Hub shell for the rear wheel of a fixed-gear bicycle: the cog can't freewheel, and the wheel can be turned round to use a second cog. Datum: the hub's middle.
- Bearings: 10 × 26 × 8 mm, with outer faces 55 mm either side. The axle is 14 mm thick between them.
- Cogs: 1.37 inch × 24 right-hand thread, 7 mm wide. The teeth are the outer 3 mm and must run 45 mm from the middle.
- Lockrings: 1.29 inch × 24 left-hand thread, 5 mm wide, against the cogs.
- Spokes: 32, of 2 mm wire, whose bent ends suit a flange 3 mm thick. They cross three times on the way to a rim drilled at 277.5 mm radius.
- Torque: 59 N m at the cog, in both directions.
- Outdoors, polished.
- 20,000 a year.

Both ends are alike, so either cog can drive. At each end a shoulder 39.5 mm from the middle puts the teeth at 45 mm. Driving tightens the cog against that shoulder. Back pressure loosens it, and drags the left-hand lockring tighter. Short reliefs beside the threads give the tools room to run out. At the thinnest of them, 31 mm across, 2.5 mm of wall remains over the bearing.

The flanges are 70 mm across, with holes on a 62 mm circle. The slim barrel twists more readily than the spokes stretch, so the driven flange takes about four fifths of the torque. At full torque the pull of each of its 16 spokes changes by only about 100 N, and that of the other 16 by about 25 N. The outer faces are bevelled to the lean of the spokes, leaving 3 mm at the holes, whose outer mouths are countersunk to bed elbows and heads. Five windows lighten each flange.

It is forged in 6061-T6, then turned and threaded from both ends, drilled, and milled for the windows. The bearings are a 0.01 mm press fit.

CAD program (CadQuery, mm):

```python
"""Rear hub."""

import math
import cadquery as cq

FIT = 0.01  # interference of the bearing seats
BSA = 34.8
REAR_SPACING = 120
SPOKES = 32
FLANGE_D, FLANGE_AT, FLANGE_T, SPOKE_CIRCLE, SPOKE_HOLE = 70, 31, 3, 31, 2.6
FLANGE_FACE, BEVEL_D, FLANGE_EDGE = 33.2, 57, 2  # the rim of the flange is bevelled to the lean of the spokes
SPOKE_SINK = 4  # beds elbow or head; the holes' inner mouths are only tumbled
WINDOWS, WINDOW_AT, WINDOW_W, WINDOW_ARC = 5, 23.5, 6, 20
HUB_BEARING = (10, 26, 8)
HUB_BORE = 15
THIN_NUT = 5
REAR_END = REAR_SPACING / 2 - THIN_NUT
COG_AT = 39.5
LOCK_THREAD = 32.8
HUB_THREADS = [(BSA, 33, COG_AT + 1.5, COG_AT + 6.5), (LOCK_THREAD, 31, COG_AT + 8, REAR_END)]  # diameter, relief, from, to
BARREL = [(21, 12), (30, FLANGE_AT - FLANGE_T / 2), (FLANGE_D, FLANGE_AT - FLANGE_T / 2), (FLANGE_D, FLANGE_AT - FLANGE_T / 2 + FLANGE_EDGE),
          (BEVEL_D, FLANGE_FACE)]
REAR_BOSS = [(38, FLANGE_FACE), (38, COG_AT),
             *(corner for d, relief, a, b in HUB_THREADS for corner in ((relief, a - 1.5), (relief, a), (d, a), (d, b)))]


def both_sides(half):
    """The corners above the x axis, and their mirror image."""
    return [(x, -y) for x, y in half[::-1]] + half


def hub_profile(boss, end):
    _, seat, width = HUB_BEARING
    inside = [(HUB_BORE, end - width - 1), (21, end - width - 1), (21, end - width), (seat - FIT, end - width), (seat - FIT, end)]
    return both_sides(BARREL + boss) + both_sides(inside)[::-1]


def polar(radius, angle):
    return radius * math.cos(math.radians(angle)), radius * math.sin(math.radians(angle))


# The turned shell, its barrel blended into the flanges
points = [(d / 2, z) for d, z in hub_profile(REAR_BOSS, REAR_END)]
profile = (
    cq.Sketch()
    .polygon(points + points[:1])
    .vertices(cq.selectors.BoxSelector((10, -13, -1), (11, 13, 1)))
    .fillet(40)
    .reset()
    .vertices(cq.selectors.BoxSelector((14, -30, -1), (16, 30, 1)))
    .fillet(6)
    .reset()
)
hub = cq.Workplane("XZ").placeSketch(profile).revolve(360, (0, 0, 0), (0, 1, 0))

# Square outer edges are chamfered
SQUARE_EDGES = [(FLANGE_D, FLANGE_AT - FLANGE_T / 2), (38, COG_AT), (BSA, COG_AT + 6.5), (LOCK_THREAD, REAR_END),
                (HUB_BEARING[1] - FIT, REAR_END), (HUB_BORE, REAR_END - HUB_BEARING[2] - 1)]  # diameter, height


def is_square_edge(edge):
    return edge.geomType() == "CIRCLE" and any(
        abs(edge.radius() - d / 2) < 1e-3 and abs(abs(edge.Center().z) - z) < 1e-3 for d, z in SQUARE_EDGES
    )


hub = hub.edges().filter(is_square_edge).chamfer(0.4)

# Spoke holes, countersunk on the outer faces; the two flanges are half a pitch apart
sink_at = (FLANGE_T - SPOKE_SINK) / 2
spoke_hole = (
    cq.Workplane("XZ", origin=(0, 0, FLANGE_AT))
    .polyline([
        (0, -FLANGE_T),
        (SPOKE_HOLE / 2, -FLANGE_T),
        (SPOKE_HOLE / 2, sink_at + SPOKE_HOLE / 2),
        (SPOKE_SINK, sink_at + SPOKE_SINK),
        (0, sink_at + SPOKE_SINK),
    ])
    .close()
    .revolve(360, (0, 0, 0), (0, 1, 0))
)
for tool, start in ((spoke_hole.val(), 180 / SPOKES), (spoke_hole.mirror("XY").val(), 540 / SPOKES)):
    holes = (
        cq.Workplane("XY")
        .polarArray(SPOKE_CIRCLE, start, 360, SPOKES // 2)
        .eachpoint(lambda loc: tool.moved(loc), True)
    )
    hub = hub.cut(holes)

# Windows through both flanges
outer, inner, half_arc = WINDOW_AT + WINDOW_W / 2, WINDOW_AT - WINDOW_W / 2, WINDOW_ARC / 2
window = (
    cq.Workplane("XY")
    .moveTo(*polar(outer, -half_arc))
    .threePointArc((outer, 0), polar(outer, half_arc))
    .tangentArcPoint(polar(inner, half_arc), relative=False)
    .threePointArc((inner, 0), polar(inner, -half_arc))
    .tangentArcPoint(polar(outer, -half_arc), relative=False)
    .close()
    .extrude(FLANGE_AT + FLANGE_T, both=True)
)
for i in range(WINDOWS):
    hub = hub.cut(window.rotate((0, 0, 0), (0, 0, 1), i * 360 / WINDOWS))

result = hub
```
